Five times a year we build a light cover over a vacuum pump and a valve block on a robot's deck. You have its rear wall. Measure from its lower left corner, on the deck. The two end walls are 6 mm thick, with outer faces 250 mm apart. Each has two tabs, 40 mm tall and 6 mm long, centred 43 and 129 mm up, that point toward your wall. The lid rests on top at 172 mm and is glued on. Two 4 mm electrical leads with their plugs come through a Ø40 opening in a cabinet wall just behind, centred 88 mm across and 70 mm up, and must run straight in. The cover carries only itself and a small sensor. It keeps leaves and drips off, and is lifted away for service.

Almost no load and five pieces a year point to a flat sheet that needs no tool and no folding. Plywood of 6 mm is light, glues well and is cut by laser in one pass. It matches the length of the end walls' tabs, so they finish flush with the outer face.

The wall is 250 × 172 mm. Each side edge has two notches, 6 mm deep and 40.2 mm tall, at 43 and 129 mm. The tabs drop in with 0.2 mm of play, which squares the box while the glue sets and leaves room for it. A slot 40 mm wide, open down to the bottom edge, ends in a round top centred at (88, 70). The top repeats the cabinet's opening, so plugs that passed the first also pass the second, and the wall lifts off over the leads. A closed Ø40 hole would leave 50 mm of wood below it, which catches on the leads while their plugs sit out of reach under the glued lid. The front wall's closed Ø30 hole traps the air tubes in the same way, and holds the cover down until it is a slot too. Its designer is asked for one 30 mm wide and open down to the bottom edge, which must also run down through the skirt glued over that wall. Paint keeps damp out of the cut edges.

The part in CadQuery (millimetres):

```python
"""Air box back, drawn flat in the robot's coordinates: x runs across, and y is the robot's height z. The wall's lower left corner lies at (-108, 500)."""

import cadquery as cq

GROMMET = 40
LID_T = 2
HULL_TOP = 448
RAIL = (50, 40, 2.5)
DECK_T = 10
DECK_Z = HULL_TOP + LID_T + RAIL[1] + DECK_T
AIR_X = (-108, 142)
AIR_TOP = 678
PLY = 6
CABINET_WAYS = {"front": [(-330, 530, GROMMET), (-20, 570, GROMMET)], "back": [(-60, 690, GROMMET)]}  # cable holes: x, z, diameter


def span(limits):
    return limits[1] - limits[0]


def middle(limits):
    return (limits[0] + limits[1]) / 2


AIR_HEIGHT = AIR_TOP - PLY - DECK_Z
AIR_TENONS = (AIR_HEIGHT / 4, 3 * AIR_HEIGHT / 4)
hole = CABINET_WAYS["front"][1]

side = (
    cq.Workplane("XY")
    .moveTo(middle(AIR_X), DECK_Z + AIR_HEIGHT / 2)
    .rect(span(AIR_X), AIR_HEIGHT)
    .extrude(PLY)
    .pushPoints([(x, DECK_Z + z) for x in AIR_X for z in AIR_TENONS])
    .rect(2 * PLY, 40.2)
    .cutBlind(PLY)
    .pushPoints([(hole[0], DECK_Z)])  # open at the bottom, so that the cover lifts off over the leads
    .slot2D(2 * (hole[1] - DECK_Z) + hole[2], hole[2], 90)
    .cutBlind(PLY)
)

result = side
```
